- Robot elbow: joins lower arm and forearm, and carries four motors and a greased gear room. 2,000 a year.
- Datum: elbow axis = y; x forward, z up.
- Elbow reducer: face y 180, Ø296 spigot, 24 M12 on Ø324. Its motor: face y 30, Ø114.3, four M12 on Ø200.
- Forearm: face x 245, axis z 225, Ø182 spigot, twelve M12 on Ø236.
- Three wrist motors: face x 130, Ø110, four M8 on Ø145, at (y, z) 71, 296; −71, 296; −80, 165. Their Ø44 pinions drive Ø164 gears on the forearm's axis, x 152 to 212.
- Shaft bearing Ø42 × 12, front at x 150.
- Two travel stops: face y 166, M12 at (x, z) 214, 10; 214, 40; 88, 204; 118, 201.
- Valve bracket: four M8 at z 385. Cable bracket: two M8 at y 150. Socket plate: x 241, below the forearm.
- Peak: 11 kN m about y, 9 kN m at the forearm. Every kilogram loads the shoulder.

Weight on the shoulder decides the material: A356 aluminium, 2.6 times lighter than iron. The shape has closed rooms and faces on four sides, so it is sand-cast with cores, and only the seats are milled.

I build it from simple bodies. A cone round the elbow reducer widens to Ø368 at the seat. In front of and above it lies a drum round the gears. The pinions reach 122 mm from the forearm's axis, so the drum's bore has a radius of 129 mm, with 12 mm of wall. Its rear wall carries the three wrist motors and is 20 mm thick behind the gears, enough for M8 threads 14 mm deep. A box below the drum takes the cables to the socket plate.

A thick neck joins cone and drum and backs the upper travel stop. At the forearm, 9 kN m puts 4M / nD = 12.7 kN on the worst of twelve M12 screws, about 150 MPa. Their threads are 19 mm deep because they sit in aluminium.

The model, in build123d:

```python
"""Elbow housing."""

import math
from functools import cache
from typing import NamedTuple
from build123d import *

FOREARM_RISE = 225
PRESS = 0.02  # on a shaft
STOCK = 3  # on the machined faces of castings
PITCH = {4: 0.7, 5: 0.8, 6: 1, 8: 1.25, 10: 1.5, 12: 1.75, 16: 2, 20: 2.5, 24: 3}
TAP_DRILL = {4: 3.3, 5: 4.2, 6: 5, 8: 6.8, 10: 8.5, 12: 10.2, 16: 14, 20: 17.5, 24: 21}
KEYS = {6: (3.5, 2.5, 14), 8: (3, 2, 16), 10: (5, 3, 22), 14: (4, 2, 32)}  # DIN 6885 by width (8 and 14: low form, for tubes): depth in the shaft, height in the hub, length
WAYS = {s + a: Vector(*(int(s + "1") * (a == b) for b in "XYZ")) for s in "+-" for a in "XYZ"}
CENTRE = ((0, 0),)


def point(axis, level, u=0, v=0):
    """A point at a level along an axis; u and v are the other two coordinates, in the order x, y, z."""
    return Vector({"X": (level, u, v), "Y": (u, level, v), "Z": (u, v, level)}[axis[-1]])


def seat(way, level, u=0, v=0):
    """A place whose z axis points the given way."""
    return Plane(point(way, level, u, v), x_dir=(0, 1, 0) if way[-1] == "X" else (1, 0, 0), z_dir=WAYS[way]).location


def polar(radius, angle, centre=(0, 0)):
    return centre[0] + radius * math.cos(math.radians(angle)), centre[1] + radius * math.sin(math.radians(angle))


def circle_of(count, d, first=0, centre=(0, 0)):
    return [polar(d / 2, first + 360 * k / count, centre) for k in range(count)]


def grid(us, vs):
    return [(u, v) for u in us for v in vs]


def joined_arcs(arcs):
    """A face on XY bounded by arcs (start, middle, end) and the straight lines between them."""
    edges = []
    for (a, middle, b), following in zip(arcs, arcs[1:] + arcs[:1]):
        if (b - a).length > 1e-6:
            edges.append(Edge.make_three_point_arc(a, middle, b))
        if (following[0] - b).length > 1e-6:
            edges.append(Edge.make_line(b, following[0]))
    return Face(Wire(edges))


def outline(corners):
    """A polygon of corners (u, v) or, rounded, (u, v, radius)."""
    spots, arcs = [Vector(*c[:2]) for c in corners], []
    for k, (corner, p) in enumerate(zip(corners, spots)):
        radius = corner[2] if len(corner) > 2 else 0
        a, b = (spots[k - 1] - p).normalized(), (spots[(k + 1) % len(spots)] - p).normalized()
        half = math.radians(a.get_angle(b)) / 2
        middle = p + (a + b).normalized() * (radius / math.sin(half) - radius) if radius else p
        arcs.append((p + a * (radius / math.tan(half)), middle, p + b * (radius / math.tan(half))))
    return joined_arcs(arcs)


def oblong(u0, u1, v0, v1, radius=0):
    return outline([(u0, v0, radius), (u1, v0, radius), (u1, v1, radius), (u0, v1, radius)])


def around(circles):
    """The outline of a belt laid anticlockwise round circles (u, v, radius); a negative radius is a hollow."""
    normals = [math.degrees(math.atan2(b[1] - a[1], b[0] - a[0]) - math.acos((a[2] - b[2]) / math.dist(a[:2], b[:2])))
               for a, b in zip(circles, circles[1:] + circles[:1])]
    arcs = []
    for k, (u, v, radius) in enumerate(circles):
        swing = (normals[k] - normals[k - 1]) % 360 - 360 * (radius < 0)
        arcs.append(tuple(Vector(polar(radius, normals[k - 1] + swing * t, (u, v))) for t in (0, 0.5, 1)))
    return joined_arcs(arcs)


def laid(axis, level, sketch):
    return Pos(point(axis, level)) * ({"X": Plane.YZ, "Y": Plane.XZ, "Z": Plane.XY}[axis[-1]] * sketch)


def pad(axis, start, end, sketch, edge=0, mode=Mode.ADD):
    """Extrudes a sketch between two levels; edge rounds both rims."""
    solid = extrude(laid(axis, start, sketch), end - start, dir=point(axis, 1), mode=Mode.PRIVATE).solid()
    if edge:
        solid = solid.fillet(edge, [e for e in solid.edges() if abs((e @ 1 - e @ 0).dot(point(axis, 1))) < 1e-6])
    add(solid, mode=mode)


def turned(axis, profile, centre=(0, 0), mode=Mode.ADD):
    """Revolves corners (radius, level) or (radius, level, rounding) about an axis."""
    origin, along, out = point(axis, 0, *centre), point(axis, 1), point(axis, 0, *polar(1, 263))
    revolve(Plane(origin, x_dir=out, z_dir=out.cross(along)) * outline(profile), Axis(origin, along), mode=mode)


def blend(radius):
    """Rounds the inside corners that the last feature made."""
    fillet(edges(Select.NEW), radius)


def sleeve(d, start, end, bore=0, edge=0):
    """The profile of a plain ring or disc."""
    return [(bore / 2, start), (d / 2, start, edge), (d / 2, end, edge), (bore / 2, end)]


class Cut(NamedTuple):
    """A machined feature on the face that looks the given way: face, shoulder (round a spigot), bore, drill, ream, sink or tap."""
    kind: str
    way: str
    level: float
    d: float
    depth: float = STOCK
    at: tuple = CENTRE
    opening: float = 0  # the diameter already open in its floor, or that of the spigot
    fine: float = 0  # the pitch of a fine thread

    @property
    def pitch(self):
        return self.fine or PITCH[self.d]

    @property
    def tap_drill(self):
        return self.d - self.fine if self.fine else TAP_DRILL[self.d]


def machine(cuts):
    """Takes the machined features off the piece that is being built."""
    tools = []
    for c in cuts:
        r = c.d / 2
        if c.kind in ("face", "shoulder"):
            profile = sleeve(c.d + 1, 0, c.depth + 1, c.opening * (c.kind == "shoulder"))
        elif c.kind == "tap":
            core, floor = c.tap_drill / 2, -c.depth - 2 * c.pitch
            profile = [(0, 0), (r, 0), (r, -c.depth), (core, -c.depth), (core, floor), (0, floor - 0.6 * core)]
        elif c.kind == "bore":
            profile = [(0, 0), (r + 0.6, 0), (r, -0.6), (r, -c.depth), (0, -c.depth)]
        else:
            profile = sleeve(c.d, -c.depth, 0)
        tool = Solid.revolve(Plane.XZ * outline(profile), 360, Axis.Z)
        tools += [seat(c.way, c.level, *p) * tool for p in c.at]
    if tools:
        add(tools, mode=Mode.SUBTRACT)


class Gear(NamedTuple):
    module: float
    teeth: int

    @property
    def tip(self):
        return self.module * (self.teeth + 2)

    @property
    def backlash(self):
        return 0.06 * self.module


def lathed(profile, cuts=()):
    """A round piece along z."""
    with BuildPart() as piece:
        turned("Z", profile)
        machine(cuts)
    return piece.part


CLAMPS = {20: (33, 50, 36), 25: (33, 50, 36), 30: (40, 59, 42), 35: (52, 71, 58), 42: (52, 71, 58)}  # DIN 3015-1 by bore: screw span, length, height


def clamp_span(bore):
    """Between the two M6 screws of a block clamp."""
    return CLAMPS[bore][0]


def clamp_holes(way, level, u, v, along, bore):
    """The two threads for a block clamp whose cable runs along the given axis."""
    du, dv = (0, clamp_span(bore) / 2) if point(way, 0, 1, 0).dot(WAYS[along]) else (clamp_span(bore) / 2, 0)
    return Cut("tap", way, level, 6, 14, [(u - du, v - dv), (u + du, v + dv)])


class Motor(NamedTuple):
    name: str
    bought: str
    torque: float
    flats: float
    flange: float
    length: float
    pilot: float
    circle: float
    screw: int
    shaft: float
    shaft_length: float
    key: int
    end_screw: int
    cap: tuple  # height of the rim, width and height of the crown

    @property
    def sockets(self):
        """Mouths of the M23 power socket and of the M12 pulse coder socket."""
        return Vector(self.flats / 2 + 16, 0, 58 - self.length), Vector(self.flats / 2 + 12, 0, 16 - self.length)

    @property
    def cap_screws(self):
        return circle_of(4, self.flats - 22)

    @property
    def key_level(self):
        return self.shaft_length - KEYS[self.key][2] / 2 - 6

    def screws(self, centre=(0, 0)):
        return circle_of(4, self.circle, 45, centre)

    def span(self, start, end):
        """Levels at two fractions of the length."""
        return -end * self.length, -start * self.length


LARGE = Motor("Large motor", "AC servo motor 400 V 5.5 kW 30 N m 4000 rpm, flange 174, with absolute encoder and brake 35 N m",
              30, 174, 18, 235, 114.3, 200, 12, 35, 60, 10, 8, (16, 92, 50))
SMALL = Motor("Small motor", "AC servo motor 400 V 2.5 kW 12 N m 4000 rpm, flange 130, with absolute encoder and brake 12 N m",
              12, 130, 13, 165, 110, 145, 8, 19, 30, 6, 6, (12, 78, 42))
MOTOR_PILOT = 4


class Reducer(NamedTuple):
    name: str
    rated: int
    flange: tuple  # diameter, thickness
    body: tuple  # diameter, length of the spigot, level of the front
    carrier: tuple  # diameter, level of the output face, bore
    case_ring: tuple  # screws: count, circle, size
    carrier_ring: tuple  # screws: count, circle, size, depth
    sun: Gear
    planet: Gear
    pins: int

    @property
    def ratio(self):
        return 1 + self.pins * self.planet.teeth / self.sun.teeth

    @property
    def crank_circle(self):
        return self.sun.module * (self.sun.teeth + self.planet.teeth)

    @property
    def pin_circle(self):
        return 0.96 * self.carrier[0]

    @property
    def pin(self):
        return 1.3 * self.pin_circle / self.pins

    @property
    def throw(self):
        return 0.3 * self.pin_circle / self.pins

    @property
    def eccentric(self):
        return 0.16 * self.carrier[0]

    @property
    def face_seal(self):
        """The bore of the O-ring in the output face, inside the ring of screws."""
        return self.carrier_ring[1] - 30

    def level(self, share):
        """From the back of the spigot (0) to the output face (1)."""
        return share * (self.body[1] + self.carrier[1]) - self.body[1]

    def case_screws(self, centre=(0, 0)):
        return circle_of(*self.case_ring[:2], 0, centre)

    def carrier_screws(self, centre=(0, 0)):
        return circle_of(*self.carrier_ring[:2], 180 / self.carrier_ring[0], centre)


MAIN = Reducer("Arm reducer", 4400, (350, 25), (296, 45, 85), (260, 95, 30), (24, 324, 12), (28, 228, 12, 28), Gear(1.25, 17), Gear(1.25, 91), 40)


def finished(casting, *cuts):
    with BuildPart() as piece:
        add(casting)
        for group in cuts:
            machine(group)
    return piece.part


MOTOR_TO_SEAT = 150  # from a large motor's flange to its arm reducer's seat
ELBOW_SEAT = 180
FOREARM_AXIS = (0, FOREARM_RISE)
GEARBOX_REAR, GEARBOX_FRONT, GEARBOX_FLOOR, GEARBOX_TOP = 130, 245, 150, 385
ELBOW_MOTOR = ELBOW_SEAT - MOTOR_TO_SEAT
WRIST_MOTORS = {joint: polar(100, angle, FOREARM_AXIS) for joint, angle in (("J4", 45), ("J5", 135), ("J6", 217))}
FOREARM_SCREWS = circle_of(12, 236, 15, FOREARM_AXIS)
FOREARM_PILOT = 182
MOTOR_WALL, JUNCTION_WALL, JUNCTION_FACE, JUNCTION_PADS = 156, GEARBOX_FRONT - 14, GEARBOX_FRONT - 4, -128
OUTLET_SCREWS = grid((-90, 113), (-52, 58))
EQUIPMENT_LEVELS = (-46, 62)
STAY_FACE, STAY_SCREWS = 150, grid((200,), (262, 318))
BRIDGE_SCREWS = grid((155, 215), (-70, 70))
ELBOW_CLAMP = ("-X", GEARBOX_REAR, 22, 122, "-Z", 25)
ELBOW_SIDE = 166
STOP_SCREWS = (46, 76)
STOP_PLACES = ((214, -36, 0), (42, 209, 96))  # x and z of the stop's buffer end, from which STOP_SCREWS are measured, and its lean from upright about y: the forward stop, then the backward one
STOP_THREADS = [polar(distance, 90 - lean, (x, z)) for x, z, lean in STOP_PLACES for distance in STOP_SCREWS]
GEARBOX_PORTS = ("-Y", -138, [(188, 152), (170, 281)])  # grease in and out
ELBOW_CUTS = [
    Cut("tap", "+Y", ELBOW_SIDE, 12, 20, STOP_THREADS), Cut("tap", *GEARBOX_PORTS[:2], 8, 38, GEARBOX_PORTS[2]),
    Cut("face", "+Y", ELBOW_SEAT, 368, opening=286), Cut("bore", "+Y", ELBOW_SEAT, MAIN.body[0], 20, opening=MAIN.body[0]),
    Cut("face", "-Y", ELBOW_MOTOR, 242, opening=70), Cut("bore", "-Y", ELBOW_MOTOR, LARGE.pilot, MOTOR_PILOT, opening=70),
    Cut("face", "+X", GEARBOX_FRONT, 283, at=[FOREARM_AXIS], opening=170), Cut("bore", "+X", GEARBOX_FRONT, FOREARM_PILOT, 6, [FOREARM_AXIS], 170),
    Cut("bore", "+X", GEARBOX_FLOOR, 42 - PRESS, 12, [FOREARM_AXIS]), Cut("sink", "+X", GEARBOX_FLOOR - 12, 34, 2, [FOREARM_AXIS]),  # tight, since this bearing locates the J6 shaft
    Cut("face", "-X", GEARBOX_REAR, 178, at=list(WRIST_MOTORS.values()), opening=46), Cut("bore", "-X", GEARBOX_REAR, SMALL.pilot, MOTOR_PILOT, list(WRIST_MOTORS.values()), 46),
    Cut("tap", "+Y", ELBOW_SEAT, 12, 24, MAIN.case_screws()), Cut("tap", "-Y", ELBOW_MOTOR, 12, 20, LARGE.screws()),
    Cut("tap", "+X", GEARBOX_FRONT, 12, 19, FOREARM_SCREWS), Cut("tap", "-X", GEARBOX_REAR, 8, 14, [p for c in WRIST_MOTORS.values() for p in SMALL.screws(c)]),
    Cut("tap", "+Z", GEARBOX_TOP, 8, 16, BRIDGE_SCREWS), Cut("tap", "+Y", STAY_FACE, 8, 16, STAY_SCREWS),
    Cut("tap", "-Y", JUNCTION_PADS, 8, 20, grid((172,), EQUIPMENT_LEVELS)), Cut("tap", "+X", JUNCTION_FACE, 6, 12, OUTLET_SCREWS), clamp_holes(*ELBOW_CLAMP)]
JUNCTION_VENTS = grid((220,), EQUIPMENT_LEVELS)
ELBOW_PORTS, PORT_FACE = [polar(128, a) for a in (180, 270)], 52
ELBOW_TOOLING = [Cut("tap", "-Y", PORT_FACE, 8, 14, ELBOW_PORTS), Cut("drill", "-Y", PORT_FACE, TAP_DRILL[8], 62, ELBOW_PORTS), Cut("drill", "+Y", 166, 8.5, 20, JUNCTION_VENTS),
                 Cut("tap", "-Y", JUNCTION_PADS, 8, 20, JUNCTION_VENTS), Cut("drill", "+X", JUNCTION_FACE, 6.6, 16, [(15, -51), (15, 62), (-89, 3)]),
                 Cut("drill", "+X", MOTOR_WALL, 6.6, MOTOR_WALL - GEARBOX_REAR + 6, [(0, 376)])]


def gearbox_body():
    """The drum round the wrist's drive gears, the wall behind it that carries their motors, and the junction box below."""
    with BuildPart() as body:
        pad("X", GEARBOX_REAR + 2, JUNCTION_FACE, outline([(-122, -85, 24), (ELBOW_SIDE, -85, 24), (ELBOW_SIDE, 100, 40), (110, 170, 20), (-95, 170, 20), (-122, 95, 40)]), 12)
        turned("X", [(0, GEARBOX_REAR + 1), (141, GEARBOX_REAR + 1), (141, GEARBOX_FRONT), (0, GEARBOX_FRONT)], FOREARM_AXIS)
        pad("X", GEARBOX_REAR, MOTOR_WALL, outline([(-154, 92, 16), (STAY_FACE - 6, 92, 16), (STAY_FACE - 6, GEARBOX_TOP, 40), (-144, GEARBOX_TOP, 40),
                                                    (-144, 262, 60), (-154, 232, 60)]), 6)
        for side in (-1, 1):  # ribs under the valve bridge
            pad("Z", 330, GEARBOX_TOP, around([(x, side * abs(y), 14) for x, y in BRIDGE_SCREWS[::2]]))
        for x, z in STAY_SCREWS:
            pad("Y", 90, STAY_FACE, around([(MOTOR_WALL - 6, z, 13), (x, z, 15)]), 3)
        for x, z in GEARBOX_PORTS[2]:
            pad("Y", GEARBOX_PORTS[1], -100, around([(MOTOR_WALL - 8, z, 13), (x, z, 12)]), 3)
        for z in EQUIPMENT_LEVELS:
            pad("Y", JUNCTION_PADS, -112, around([(172, z, 11), (220, z, 11)]), 2)
    return body.part


@cache
def elbow_casting():
    with BuildPart() as housing:
        turned("Y", [(0, 45), (112, 45, 12), (140, 85, 40), (160, 140, 10), (184, 146, 6), (184, ELBOW_SEAT), (0, ELBOW_SEAT)])
        pad("Y", ELBOW_MOTOR, 100, oblong(-90, 90, -90, 90, 16))
        blend(10)
        add([seat("+Y", 0, *place) * lathed(sleeve(30, 122, 160, edge=5)) for place in MAIN.case_screws()[::2]])
        blend(10)
        for place in ELBOW_PORTS:
            turned("Y", sleeve(26, PORT_FACE, 110, edge=3), place)
        add(gearbox_body())
        pad("Y", 124, 156, outline([(20, -150, 10), (150, -80, 10), (165, 80, 10), (222, 80, 10), (222, 150, 30), (166, 226, 10), (116, 226, 10), (20, 150, 10)]), 8)  # neck
        pad("Y", 134, ELBOW_SIDE, around([(*p, 19) for p in (STOP_THREADS[3], STOP_THREADS[2], (70, 160), (110, 140))]), 3)  # seat of the backward stop
        turned("Y", [(0, 20), (40, 20), (40, 62), (98, 62, 10), (118, 90), (151, 130), (151, 157), (146, 163), (0, 163)], mode=Mode.SUBTRACT)
        turned("X", [(0, GEARBOX_FLOOR), (129, GEARBOX_FLOOR, 6), (129, 215, 4), (87, 215), (87, 250), (0, 250)], FOREARM_AXIS, Mode.SUBTRACT)  # gear room
        pad("X", -190, -182, oblong(130, 190, -40, 40), mode=Mode.SUBTRACT)  # datum flat
        for place in WRIST_MOTORS.values():
            turned("X", sleeve(56, 120, 160), place, Mode.SUBTRACT)
        turned("X", sleeve(22, 200, 221), WRIST_MOTORS["J4"], Mode.SUBTRACT)  # for the head of the pinion's screw
        pad("X", GEARBOX_REAR - 1, JUNCTION_WALL, outline([(-110, -73, 10), (72, -73, 10), (72, 82, 10), (-112, 82, 10)]), mode=Mode.SUBTRACT)  # junction room
        pad("Z", -73, 82, outline([(140, 60), (JUNCTION_WALL, 60), (JUNCTION_WALL, 150, 8), (186, 150, 8), (166, 124, 20), (142, 96, 20)]), mode=Mode.SUBTRACT)
        pad("X", MOTOR_WALL, JUNCTION_WALL - 14, outline([(-111, 60), (-20, 60), (-20, 82), (-70, 100, 60), (-99, 124, 3), (-111, 92, 20)]), mode=Mode.SUBTRACT)  # up under the drum
        pad("X", JUNCTION_WALL - 1, GEARBOX_FRONT, oblong(-78, 100, -40, 52, 10), mode=Mode.SUBTRACT)  # behind the outlet plate
    return housing.part


result = finished(elbow_casting(), ELBOW_TOOLING, ELBOW_CUTS)
```
